Lids are wanted for the open chain bays in a rover's hull, so that tools, cables and fingers stay out. Each rover has four bays' ends to cover, 160 lids a year, and one design should fit all.

Zero is the bay's inner side. The outer wall is at 123 mm and has nothing to fix to. On the inner side a steel flange is flat from 15 to 46 mm inboard. A tray lies on top of the lid there, and shares its two M5 screws, 290 mm apart and 32 mm inboard.

Lengthwise from the middle of those screws, the chain reaches 188 mm one way, where a bulkhead closes the bay at 228 mm; a motor plate's foot is lowered into the bay 195 mm off the other way, once the lids are on. An idler's teeth, which end 107 mm from zero, come within 8 mm of the flange's top level, the chain stays 29 mm below it, and equipment on the outer wall starts 4 mm above it. Allow for 100 N from a hand at the free edge.

Only one side can hold this lid, so it is a shelf that reaches out over the bay. There are 4 mm above the flange, which rules out ribs on top.

I use 2 mm aluminium 5052, laser cut and folded once. The lid is 162 mm wide and stops 7 mm short of the outer wall. Its free edge turns down into a lip, 18 mm high overall, which keeps that edge straight and blunt.

With 100 N at the edge, 131 mm from the flange's flat, the sheet bears 13.1 N m over 413 x 2² / 6 = 275 mm³, or 48 MPa. It sinks about 4 mm, half the gap to the idler. The lip hangs 7 mm outside the idler's teeth, and even then stays 9 mm above the chain.

The length is 413 mm. From the screws' middle, 190 mm one way lets the motor plate's foot pass with 5 mm to spare, and 223 mm the other way ends 5 mm short of the bulkhead. With 190 mm each way the lid would cover the chain too, but 38 mm would stay open beside it, enough for fingers and tools.

The same piece fits all four places, as it has four 5.5 mm holes, 128.5 and 161.5 mm either way from its own middle. Each place uses the two, 290 mm apart, that put the longer end at the bulkhead; the flange closes the other two from below.

The model, in build123d:

```python
"""Chain cover. x starts at the lid's middle, z on the flange's top; y points outward, and the bay's inner side is at y = 116."""

from build123d import *

SKIN = 2
PASS = {3: 3.4, 4: 4.5, 5: 5.5, 6: 6.6, 8: 9, 12: 13.5, 16: 17.5}  # clearance holes
INNER_FLANGE_Y = 70
COVER_HOLES_X, COVER_HOLE_Y, COVER_L, COVER_OUT, COVER_LIP = (160, 450), 84, 413, 232, 16
COVER_SHIFT = 16.5  # from the screws' middle to the lid's, toward the bulkhead


def outline(*corners):
    """A closed outline; a corner's third number is its radius."""
    with BuildSketch() as sketch:
        with BuildLine():
            Polyline(*[corner[:2] for corner in corners], close=True)
        make_face()
        for x, y, *radius in corners:
            if radius:
                fillet(sketch.vertices().sort_by_distance((x, y, 0))[0], radius[0])
    return sketch.sketch


def folded(line, thickness, radius):
    """The section of a bent sheet: line is one face, the metal lies to its left, radius is inside the bends."""
    points = [Vector(point) for point in line]
    left = [Vector(a.Y - b.Y, b.X - a.X).normalized() for a, b in zip(points, points[1:])]
    near, far = [], []
    for point, before, after in zip(points, left[:1] + left, left + left[-1:]):
        other = point + (before + after) * (thickness / (1 + before.dot(after)))
        turn = before.cross(after).Z
        radii = [radius + thickness, radius] if turn > 1e-9 else [radius, radius + thickness] if turn < -1e-9 else []
        near.append((point.X, point.Y, *radii[:1]))
        far.append((other.X, other.Y, *radii[1:]))
    return outline(*near, *reversed(far))


with BuildPart() as cover:
    with BuildSketch(Plane.YZ):
        add(folded([(COVER_OUT, -COVER_LIP), (COVER_OUT, SKIN), (INNER_FLANGE_Y, SKIN)], SKIN, SKIN))
    extrude(amount=COVER_L / 2, both=True)
    with Locations(*[(k * (COVER_HOLES_X[1] - COVER_HOLES_X[0]) / 2 + shift, COVER_HOLE_Y, SKIN) for k in (1, -1) for shift in (COVER_SHIFT, -COVER_SHIFT)]):  # a pair for either hand
        Hole(PASS[5] / 2, SKIN)

result = cover.part
```
